- Top piece of a slipping clutch in a toy's lift drive. It holds the spring down and carries torque from a toothed ring to the crank.
- Datum: the crank's axis, z = 0 at the end of its stem, up positive.
- Stem: 5.6 mm across with flats 4.4 mm apart, slightly tapered, z = -6.8 to 0, with a pilot hole for a 2.3 mm tapping screw.
- Spring: 10.6 mm outside, 0.9 mm wire, upper end at z = 0, 24 N.
- Ring: acetal, greased, z = -6.75 to -5.5, 17.6 mm across, with an 8.5 mm bore and two opposite slots 4.6 mm wide from radius 6.75 outward. It must rise 0.8 mm to slip.
- A gear's face at z = -6.9, inside radius 4.5, must be kept from rising.
- The case's roof has an 18.8 mm opening here; a cover lies at z = 3.7.
- Slip at 0.2 N m, 0.3 at most. 100,000 a year.

The slip torque must depend on the spring and not on how the ring sticks. Driven at the stem's 2.8 mm radius, the ring would press with 71 N and, at 0.15 friction, resist rising with 11 N, nearly half the spring's force. So two lugs reach down outside the spring and drive the ring at about 7.75 mm. There the friction is 4 N.

The lugs are 4.4 mm wide in the slots and 6 mm above z = -4.5. That step also stops the ring after 1 mm, more than the 0.8 it needs. At 0.3 N m each lug takes 19 N, about 12 MPa at its root.

An 18.4 mm flange, 1.3 mm thick, takes the spring and fits the roof's opening. A hub inside the coil has the stem's flats and ends 0.2 mm above the gear. The cap is acetal like the ring. Dry, that pair rubs at 0.3 or more, and the lugs would hold the ring with 8 N; the 0.15 above needs the clutch's grease. All of this moulds in one straight pull.

CAD program (CadQuery, mm):

```python
"""Clutch cap, drawn with the end of the crank's stem (the brief's z = 0) at z = CASE_ROOF, 45 mm above the origin. Keyed to the crank. Its lugs take the ring's torque far out, where their friction can't hold the ring down."""

import math
import cadquery as cq

CLEAR = 2.5
LAND = 1.3
CLUTCH_LUG = (6.9, 8.6, 2.2)
CAP_D = 18.4
CASE_ROOF = 45


def stem(d, flats, z0, z1):
    height = z1 - z0
    tip = d / 2 - height * math.tan(math.radians(0.55))
    cone = cq.Workplane(obj=cq.Solid.makeCone(d / 2, tip, height, cq.Vector(0, 0, z0)))
    return cone.intersect(cq.Workplane("XY", origin=(0, 0, z0)).rect(10, flats).extrude(height, taper=0.55))


inner, outer, half = CLUTCH_LUG
lug_centres = [(-(inner + outer) / 2, 0), ((inner + outer) / 2, 0)]

cap = (
    cq.Workplane("XZ")
    .polyline([(0, 38.3), (4.1, 38.3), (4.2, CASE_ROOF), (CAP_D / 2, CASE_ROOF), (CAP_D / 2, CASE_ROOF + LAND), (0, CASE_ROOF + LAND)])
    .close()
    .revolve(360, (0, 0, 0), (0, 1, 0))
)

lug_roots = (
    cq.Workplane("XY", origin=(0, 0, CASE_ROOF))
    .workplane(invert=True)
    .pushPoints(lug_centres)
    .rect(outer - inner, 2 * (half + 0.8))
    .extrude(CASE_ROOF - 40.5, taper=0.6)
)
lug_tips = (
    cq.Workplane("XY", origin=(0, 0, 38.3))
    .pushPoints(lug_centres)
    .rect(outer - inner - 0.2, 2 * half)
    .extrude(40.5 - 38.3)
)
screw_hole = cq.Workplane("XY", origin=(0, 0, 44)).circle(CLEAR / 2).extrude(3)

result = (
    cap.union(lug_roots)
    .union(lug_tips)
    .cut(stem(5.7, 4.5, 38.2, CASE_ROOF))
    .cut(screw_hole)
)
```
